A drone's speed controller has six power transistors on the underside of its board, and this part spreads their heat to the sleeve that wraps the unit. Lengths run along the board from its centre, outward positive.

- An adhesive thermal pad, 18 x 20.6 mm, covers the transistors, centred at +3 mm. The part sticks to it.
- Bare supply joints end at -17 mm and the motor sockets begin at +19 mm. Touching either would cause a short circuit.
- The heat-shrink sleeve is 23.7 mm wide inside and presses on the outer face. It must not be cut.
- Up to 1 mm of thickness is free under the pad.
- The controller hangs below the arm in the propeller's wash; weight counts.
- 120,000 a year.

Heat leaves through the sleeve, so what counts is a flat face larger than the pad. A plate of 30 x 21 mm offers 1.7 times the pad's area. It lies from -13 to +17 mm, which keeps 4 mm from the supply joints and 2 mm from the sockets. Across the board it covers the pad with 0.2 mm to spare on each side and stays inside the sleeve.

Soft, nearly pure aluminium conducts better than the stronger alloys, and nothing here needs strength. At 0.8 mm it carries heat out to edges only 5 and 7 mm beyond the pad, fits the room and weighs 1.4 g.

A flat blank at 120,000 a year is a job for a press: one stroke each from strip. The corners have a 2 mm radius and the edges are tumbled, so that the sleeve can shrink tight without being cut.

The part in CadQuery (millimetres):

```python
"""Heat spreader, drawn about its own centre, which lies at +2 mm on the board; z = 0 is the face toward the sleeve."""

import cadquery as cq

SPREADER = (30, 21, 0.8)
SPREADER_ROUND = 2
size = SPREADER
corner = SPREADER_ROUND

result = (
    cq.Workplane("XY")
    .rect(size[0], size[1])
    .extrude(size[2])
    .edges("|Z")
    .fillet(corner)
)
```
